Between a robot's elbow and its forearm, one link turns with the elbow and carries the forearm's roll drive. Distances count from the crossing of the two axes, which are square to each other. On the elbow side a sensor ring, 164 mm across, bears at 64 mm with twelve M6 and a 5 mm dowel on a 148 mm circle, the dowel toward the forearm; the fixed elbow, 200 mm across, starts at 106, and its drive's flange, 175 mm across, stands out of it to 96, the flange's screw heads to 90. Twelve M8 screws with 13 mm heads, on an 86 mm circle inside that ring, must be driven from the opposite side. Along the forearm, the roll drive's flange bears at 103 mm: pilot 120 mm across, sixteen M4 on a 131 mm circle, body 77 mm across reaching to 43 mm behind the crossing. Its rear needs access. Elbow torque peaks at 484 N m and the roll joint tilts with 505. Yearly need: 300.

Four openings on two axes decide the process: a sand casting in A356, whose core leaves through the same holes that assembly needs.

The opening opposite the elbow is sized by the screws. Their heads span 86 + 13 = 99 mm, so it is 100 mm across. That leaves half a millimetre all round, less than a sand core may stray; a head that catches goes in nearer the middle, since only its 6 mm key needs the straight way, and that has 3.5 mm to the edge. They are tightened through the empty barrel before the roll drive goes in. Behind the roll drive a 90 mm opening lets its 77 mm rear parts out. Both openings get recessed, screwed covers.

The socket for the sensor is bored to 164 mm, with a wider skirt in front of it that clears the elbow's drive. Its floor is about 13 mm thick to take the M6 threads, while the barrel's wall is 5 mm. The forearm end is bored 120 mm and 14 deep for the drive's pilot. The elbow side ends at 105 mm, which leaves a 1 mm running gap.

CAD program (CadQuery, mm):

```python
"""Elbow knuckle. J3 is the elbow's axis, with the elbow toward -y; J4 is the forearm's roll axis, with the forearm toward +z. They cross at the origin."""

import cadquery as cq

ELBOW_OFFSET = 225  # along the elbow's axis, from the upper arm's axis to the forearm's
SEAM = 1
PRESS = 0.02
COLUMN_R = 100
ELBOW_MOUTH = 119
KNUCKLE_MOUTH = 135
KNUCKLE_SIDE = ELBOW_OFFSET - ELBOW_MOUTH - SEAM
ELBOW_R = COLUMN_R
KNUCKLE_R = 71
KNUCKLE_BARREL = [(59, -106), (70, -45), (74, 20), (73, 80), (KNUCKLE_R, KNUCKLE_MOUTH)]
KNUCKLE_NECK = [(60, 0), (80, 30), (94, 64), (ELBOW_R, KNUCKLE_SIDE)]
KNUCKLE_BOSS = [(66, 0), (65, 40), (64, 84)]  # for the side cover
SIDE_COVER_R = 61
KNUCKLE_CAP_R = 56
CAP_SUNK = 2.5
CAP_RIM = 11
CAP_SCREW_IN = 6
THIN_WALL = 5
STOCK = 2.5
PRINT = 35
LEAD_IN = 0.6
PILOT = 4
CARRIER_PILOT = 8
CUP_SCREWS = 16
DOWEL_L = 12
PITCH = {3: 0.5, 4: 0.7, 6: 1}

# The size 40 drive in J3
LARGE_OD = 175
LARGE_LIP = 4
LARGE_TOP = 30 + 16  # the face that the next link bears on
LARGE_SENSOR_D = 164
LARGE_OPENING_R = 64
LARGE_LINK_PCD, LARGE_LINK_N, LARGE_LINK_M = 148, 12, 6
LARGE_DOWEL = 5

# The size 25 drive in J4
MEDIUM_LIP = 20
MEDIUM_MOUNT_Z = -12
MEDIUM_CARRIER = 120
MEDIUM_PCD, MEDIUM_M = 131, 4
MEDIUM_SEAT_T = 11

KNUCKLE_END = KNUCKLE_MOUTH - MEDIUM_LIP + MEDIUM_MOUNT_Z
KNUCKLE_RIM = -KNUCKLE_BARREL[0][1]
SIDE_RIM = KNUCKLE_BOSS[-1][1]

# Section planes: x is the radius, y the axis, along +z, -z, -y and +y
ABOVE = cq.Plane((0, 0, 0), (1, 0, 0), (0, -1, 0))
BELOW = cq.Plane((0, 0, 0), (1, 0, 0), (0, 1, 0))
NEAR = cq.Plane((0, 0, 0), (0, 0, 1), (1, 0, 0))
FAR = cq.Plane((0, 0, 0), (0, 0, -1), (1, 0, 0))


def turned(outline, plane):
    """A solid of revolution about the section plane's y."""
    return cq.Workplane(plane).polyline(outline).close().revolve(360, (0, 0, 0), (0, 1, 0))


def barrel(rows, plane):
    """A smooth solid of revolution through the rows."""
    return (
        cq.Workplane(plane)
        .moveTo(0, rows[0][1])
        .lineTo(*rows[0])
        .spline(rows[1:], includeCurrent=True)
        .lineTo(0, rows[-1][1])
        .close()
        .revolve(360, (0, 0, 0), (0, 1, 0))
    )


def inside(rows, wall, z0, z1):
    """Rows from z0 to z1 that lie one wall within the given ones."""
    curve = cq.Edge.makeSpline([cq.Vector(r, z) for r, z in rows])
    fine = [(curve.positionAt(k / 120), curve.tangentAt(k / 120)) for k in range(121)]
    inner = []
    for k in range(6):
        z = z0 + (z1 - z0) * k / 5
        point, tangent = min(fine, key=lambda spot: abs(spot[0].y - z))
        inner.append((point.x - wall / tangent.y, z))
    return inner


def corner_arc(curve, corner, away, start, end, radius):
    """The arc that rounds a curve's corner with the line from start to end, both with the inside on their left.

    It is sought between two positions on the curve, the corner and one well away from it.
    Returns the position where it touches the curve, then its points on the curve, midway and on the line.
    """
    up = cq.Vector(0, 0, 1)
    inward = up.cross((end - start).normalized())
    for _ in range(50):
        spot = (corner + away) / 2
        normal = up.cross(curve.tangentAt(spot))
        centre = curve.positionAt(spot) + normal * radius
        if (centre - start).dot(inward) < radius:
            corner = spot
        else:
            away = spot
    middle = centre - (normal + inward).normalized() * radius
    return spot, curve.positionAt(spot), middle, centre - inward * radius


def is_root(edge):
    """Whether an edge is where two barrels meet, rather than a rim or a seam."""
    box = edge.BoundingBox()
    return edge.geomType() != "CIRCLE" and box.xlen > 1 and box.ylen > 1


def seat(plane, rim, bores):
    """What machining a seat takes away: bores of (radius, depth), each within the last; the first gets a lead-in."""
    outline = [(0, rim + 1), (bores[0][0] + LEAD_IN + 1, rim + 1)]
    z = rim - LEAD_IN
    for r, depth in bores:
        outline += [(r, z), (r, rim - depth)]
        z = rim - depth
    return turned(outline + [(0, z)], plane)


def tapped(body, face, pcd, count, m, length):
    """Tapped holes on a bolt circle, into the face; they straddle its x."""
    return (
        body.copyWorkplane(face)
        .polarArray(pcd / 2, 180 / count, 360, count)
        .cboreHole(m - PITCH[m], m, length, length + 2 * PITCH[m])
    )


# Barrels that meet, each branch with a fillet round its root
skin = barrel(KNUCKLE_BARREL, ABOVE).union(barrel(KNUCKLE_NECK, NEAR))
skin = skin.edges().filter(is_root).fillet(9)
skin = skin.union(barrel(KNUCKLE_BOSS, FAR))
skin = skin.edges().filter(lambda e: is_root(e) and e.BoundingBox().ymin > 0).fillet(7)
skin = skin.cut(
    cq.Workplane("XY", origin=(0, 0, KNUCKLE_END)).box(300, 300, 100, centered=(True, True, False))
)

# The cored room
rows = [cq.Vector(r, z) for r, z in inside(KNUCKLE_BARREL, THIN_WALL, 17 - KNUCKLE_RIM, KNUCKLE_END - 22)]
cap_r = KNUCKLE_CAP_R - CAP_RIM
cup_r = MEDIUM_CARRIER / 2 - STOCK
cap_corner = cq.Vector(cap_r, 10 - KNUCKLE_RIM)
cup_corner = cq.Vector(cup_r, KNUCKLE_END - 17)
wall = cq.Edge.makeSpline(rows)
low, *low_arc = corner_arc(wall, 0.0, 0.1, cap_corner, rows[0], 3)
high, *high_arc = corner_arc(wall, 1.0, 0.9, rows[-1], cup_corner, 3)
ends = cq.Wire.makePolygon(
    [
        high_arc[-1],
        cup_corner,
        cq.Vector(cup_r, KNUCKLE_END + PRINT),
        cq.Vector(0, KNUCKLE_END + PRINT),
        cq.Vector(0, -KNUCKLE_RIM - PRINT),
        cq.Vector(cap_r, -KNUCKLE_RIM - PRINT),
        cap_corner,
        low_arc[-1],
    ]
)
section = cq.Wire.assembleEdges(
    [
        *ends.Edges(),
        cq.Edge.makeThreePointArc(*reversed(low_arc)),
        wall.trim(wall.paramAt(low), wall.paramAt(high)),
        cq.Edge.makeThreePointArc(*high_arc),
    ]
)
room = (
    cq.Workplane("XY")
    .add(section)
    .toPending()
    .revolve(360, (0, 0, 0), (0, 1, 0))
    .rotate((0, 0, 0), (1, 0, 0), 90)
)

floor = KNUCKLE_SIDE + LARGE_LIP + SEAM - LARGE_TOP
skirt = LARGE_OD / 2 + 1.5 - STOCK
opening = LARGE_OPENING_R
socket_floor = (
    turned([(0, floor - 13), (82, floor - 13), (96, floor + 12), (0, floor + 12)], NEAR)
    .faces(">Y")
    .edges()
    .fillet(6)
)  # floor of the J3 socket
socket = turned(
    [
        (0, 15),
        (opening - 6, 15),
        (opening, 30),
        (opening, floor + STOCK),
        (skirt, floor + PILOT + STOCK + 1),
        (skirt, KNUCKLE_SIDE + PRINT),
        (0, KNUCKLE_SIDE + PRINT),
    ],
    NEAR,
)
side_r = SIDE_COVER_R - CAP_RIM
side_opening = turned([(0, 20), (side_r, 20), (side_r, SIDE_RIM + PRINT), (0, SIDE_RIM + PRINT)], FAR)
room = room.cut(socket_floor).union(socket).union(side_opening)

# The machined seats
deep = LARGE_TOP - LARGE_LIP - SEAM
knuckle = (
    skin.cut(room)
    .cut(seat(NEAR, KNUCKLE_SIDE, [(LARGE_OD / 2 + 1.5, deep - PILOT), (LARGE_SENSOR_D / 2, deep)]))
    .cut(seat(FAR, SIDE_RIM, [(SIDE_COVER_R + 0.3, CAP_SUNK)]))
    .cut(seat(ABOVE, KNUCKLE_END, [(MEDIUM_CARRIER / 2, CARRIER_PILOT + 6)]))
    .cut(seat(BELOW, KNUCKLE_RIM, [(KNUCKLE_CAP_R + 0.3, CAP_SUNK)]))
)

# Screws and dowel in the face on the J3 torque sensor
sensor_face = cq.Workplane("XZ", origin=(0, -floor, 0))
knuckle = tapped(knuckle, sensor_face, LARGE_LINK_PCD, LARGE_LINK_N, LARGE_LINK_M, 2.5 * LARGE_LINK_M + 1)
knuckle = (
    knuckle.copyWorkplane(sensor_face)
    .pushPoints([(0, LARGE_LINK_PCD / 2)])
    .hole(LARGE_DOWEL - PRESS, DOWEL_L / 2 + 1)
)

# Screws of the side cover, the J4 drive and the cap
side_face = cq.Workplane("ZX", origin=(0, SIDE_RIM - CAP_SUNK, 0))
knuckle = tapped(knuckle, side_face, 2 * (SIDE_COVER_R - CAP_SCREW_IN), 4, 3, 8)
cup_face = cq.Workplane("XY", origin=(0, 0, KNUCKLE_END))
knuckle = tapped(knuckle, cup_face, MEDIUM_PCD, CUP_SCREWS, MEDIUM_M, MEDIUM_SEAT_T + 2)
cap_face = cq.Workplane("YX", origin=(0, 0, CAP_SUNK - KNUCKLE_RIM))
knuckle = tapped(knuckle, cap_face, 2 * (KNUCKLE_CAP_R - CAP_SCREW_IN), 4, 3, 8)

result = knuckle
```
